A mapping drone's camera must lift out from below by hand and go back in the same place, lens down.

- Camera: 95 × 55 × 25 mm, 0.12 kg. The lens stands out 17 mm, is 44 mm across for its first 3 mm and at most 36 mm beyond, and sits 12 mm to port of the middle.
- The bay is 30 mm high. It is 104 mm wide at the roof ledge and widens downward by 1.5° a side.
- Datum: the camera's middle, Y aft. A fixed 6 mm spar crosses in front, its rear face at Y -32.5 and its axis 24.5 mm above the bay's mouth. Rear stops stand at the bay's sides, at Y 32; between them, from X -45 to 45, it is open for another 20 mm.
- A hatch closes the mouth. It has a 42 mm well for the lens, and room for a grip up to 11 × 32 mm and 13 mm deep at X -28, to starboard.
- It must be impossible to fit the wrong way round.
- Hold the camera without rattle, and let fingers lift it out.
- Presses fill no section under 3 mm. 500 a year.

Moulded bead foam cushions the camera and holds it without straps. The cradle fills the bay's height, so the ledge stops it above and the hatch below. Its sides follow the bay's 1.5° with 0.3 mm of play, which also draws it from the tool.

Play alone would rattle. Four small ribs outside and four inside are each squeezed by about 0.3 mm, and I expect them to hold with some 10 N, to be tested. The outer ones stand upright while the bay widens downward, so they reach that squeeze only at their upper ends and lose it 4.5 mm above the mouth. The floor is 5 mm thick and the walls at least 3.4 mm, above the presses' limit. A 46 mm hole clears the lens.

Two notches, 24 mm wide and 20 mm deep, open the long walls for finger and thumb. Under the floor a tab of 8 × 26 mm, 12 mm deep, pulls the whole cradle out.

At the back a lug stands out 5 mm, off to starboard, in the open space between the stops. Turned round, it hits the spar.

The model, in build123d:

```python
"""Camera cradle. The origin lies under the camera's middle, at the bay's mouth, with Z up. It is pulled by the tab under its floor. Put in the wrong way round, its lug meets the cross spar."""

from math import radians, tan
from build123d import *

DRAFT = 1.5
HATCH_Z = 22
DECK_Z = 52
CAMERA_SIZE = (95, 55, 25)
LENS_X = 12
LENS_STEPS = [(44, 3), (36, 9), (30, 17)]
CRADLE_WALL, CRADLE_PLAY = (4.2, 4.2), 0.3  # play a side, in the bay and round the camera
RIB_D, RIB_HIGH, RIB_CRUSH, RIB_Y = 4, 16, 0.3, (22, 12)  # four crush ribs outside and four inside hold with about 10 N
FINGER_NOTCH, PULL_TAB, PULL_TAB_X, KEY_LUG, KEY_LUG_X = (24, 20), (8, 26, 12), -28, (10, 5), -38
UP = (Align.CENTER, Align.CENTER, Align.MIN)

width, length, deep = CAMERA_SIZE
high = DECK_Z - HATCH_Z
lean = high * tan(radians(DRAFT))
half_width, half_length = width / 2 + CRADLE_WALL[0] + lean, length / 2 + CRADLE_WALL[1] + lean
crest = half_width + CRADLE_PLAY + RIB_CRUSH - RIB_HIGH * tan(radians(DRAFT))
with BuildPart() as part:
    with BuildSketch():
        RectangleRounded(2 * half_width, 2 * half_length, 5)
    extrude(amount=high, taper=DRAFT)
    with BuildSketch():
        with Locations((KEY_LUG_X, half_length)):
            RectangleRounded(KEY_LUG[0], 2 * KEY_LUG[1], 2)
    extrude(amount=high, taper=DRAFT)
    with GridLocations(2 * crest - RIB_D, 2 * RIB_Y[0], 2, 2):
        Cylinder(RIB_D / 2, RIB_HIGH, align=UP)
    with BuildSketch(Plane.XY.offset(high - deep)):
        RectangleRounded(width + 2 * CRADLE_PLAY, length + 2 * CRADLE_PLAY, 3)
    extrude(amount=deep, taper=-1, mode=Mode.SUBTRACT)
    with Locations((0, 0, high - deep)):
        with GridLocations(width - 2 * RIB_CRUSH + RIB_D, 2 * RIB_Y[1], 2, 2):
            Cylinder(RIB_D / 2, RIB_HIGH, align=UP)
    with BuildSketch(Plane.XZ):
        with Locations((0, high)):
            RectangleRounded(FINGER_NOTCH[0], 2 * FINGER_NOTCH[1], 8)
    extrude(amount=length, both=True, mode=Mode.SUBTRACT)
    with BuildSketch():
        with Locations((LENS_X, 0)):
            Circle(LENS_STEPS[0][0] / 2 + 1)
    extrude(amount=high - deep + 1, taper=-DRAFT, mode=Mode.SUBTRACT)
    with BuildSketch():
        with Locations((PULL_TAB_X, 0)):
            RectangleRounded(*PULL_TAB[:2], 3)
    extrude(amount=-PULL_TAB[2], taper=DRAFT)

result = part.part
```
